A motorised slide has a plate at each end of its bed. The plate carries the ball screw's bearings, stops the carriage and holds up the cover. One part should serve both ends.

Datum: the bed's top, on the centre line, at the plate's inner face.

- Bed: 104 mm wide. M4 threads at ±40 mm, 9 mm outward.
- Screw axis 14 mm up. Bearings are 19 mm outside and 6 mm wide: one at the far end, two with a 0.1 mm shim at the drive end.
- Drive flange: face 18.5 mm outward, M4 screws at ±21 mm level with the axis. Its 19 mm spigot reaches in by 2.4 mm to clamp the bearings.
- Rubber bumper, 8 mm across, centred 29 mm up; it takes 500 N.
- Cover's underside 34 mm up, M3 screws at ±18 mm, 9 mm outward.
- Leads up to 3 mm thick pass at ±47 mm, 6 mm up.
- 48 a year.

The bearing seat decides the thickness. Two bearings and the shim take 12.1 mm, the spigot enters by 1.9 mm, and a 4 mm shoulder stops the pair: 18 mm in all. That leaves 0.5 mm between plate and drive flange, so the flange clamps the bearings and not the plate. At the far end the same seat takes a single bearing.

The plate is milled from 6061-T6, 104 × 34 × 18 mm. The seat is bored to 18.98 mm for a press fit, with a 16 mm hole through the shoulder.

The worst load is the carriage on the bumper. 500 N × 29 mm, over 9 mm from screw to outer edge, is 1.6 kN, or 0.8 kN for each M4 screw. Their heads sit 12 mm deep, clear of the cover. Holes of 5 mm let the leads through on both sides.

CAD program (FreeCAD, mm):

```python
"""Short end plate."""

import FreeCAD as App
import Part
from FreeCAD import Vector

UP, RIGHT = Vector(0, 0, 1), Vector(1, 0, 0)


def span(size, middle=0):
    return middle - size / 2, middle + size / 2


PITCH = {2: 0.4, 2.5: 0.45, 3: 0.5, 4: 0.7, 5: 0.8, 6: 1, 8: 1.25, 10: 1.5, 12: 1.75, 16: 2}
CLEAR = {2: 2.4, 2.5: 2.9, 3: 3.4, 4: 4.5, 5: 5.5, 6: 6.6, 8: 9, 10: 11, 16: 17.5}  # ISO 273
SPOTFACE = {3: 6, 4: 8, 5: 10, 6: 11, 8: 15, 10: 18, 16: 28}
LEAD_IN = 0.5
PRESS = -0.02
SHORT_WIDTH = 104
BED_T = 10
END_TOP = 44
END_T = 18
SCREW_Z = 24
END_SCREW_INSET = 12
COVER_PITCH = 36
BEARING_D = 19
SHOULDER_T = 4
MOUNT_PITCH = 42
LEAD_WAY = (5, 16)


def drill(shape, points, way, d, depth):
    """Holes into a face that looks along way."""
    return shape.cut([Part.makeCylinder(d / 2, depth, point, -way) for point in points])


def tap(shape, points, way, d, depth):
    """Blind threads; the tap drill runs on by three pitches."""
    shape = drill(shape, points, way, d - PITCH[d], depth + 3 * PITCH[d])
    return drill(shape, points, way, d, depth)


def counterbore(shape, points, way, d, depth, sunk):
    shape = drill(shape, points, way, CLEAR[d], depth)
    return drill(shape, points, way, SPOTFACE[d], sunk)


def seat(shape, points, way, d, depth, lead=LEAD_IN):
    """Fitted bores with a lead-in."""
    shape = drill(shape, points, way, d, depth)
    return shape.cut([Part.makeCone(d / 2, d / 2 + lead, lead, point - way * lead, way) for point in points])


def end_plate(width):
    """Its inner face is x = 0; z = 0 lies 10 below the bed's top, on which it stands."""
    plate = Part.makeBox(END_T, width, END_TOP - BED_T, Vector(0, -width / 2, BED_T))
    plate = drill(plate, [Vector(END_T, 0, SCREW_Z)], RIGHT, BEARING_D - 3, END_T)
    plate = seat(plate, [Vector(END_T, 0, SCREW_Z)], RIGHT, BEARING_D + PRESS, END_T - SHOULDER_T)
    plate = drill(plate, [Vector(END_T, y, SCREW_Z) for y in span(MOUNT_PITCH)], RIGHT, 4, END_T)
    plate = drill(plate, [Vector(END_T, y, LEAD_WAY[1]) for y in span(width - 2 * LEAD_WAY[0])], RIGHT, 5, END_T)
    plate = counterbore(plate, [Vector(END_T / 2, y, END_TOP) for y in span(width - 2 * END_SCREW_INSET)], UP, 4, END_TOP - BED_T, 12)
    plate = tap(plate, [Vector(END_T / 2, y, END_TOP) for y in span(COVER_PITCH)], UP, 3, 6)
    return plate.removeSplitter()


result = end_plate(SHORT_WIDTH)
Part.show(result)
```
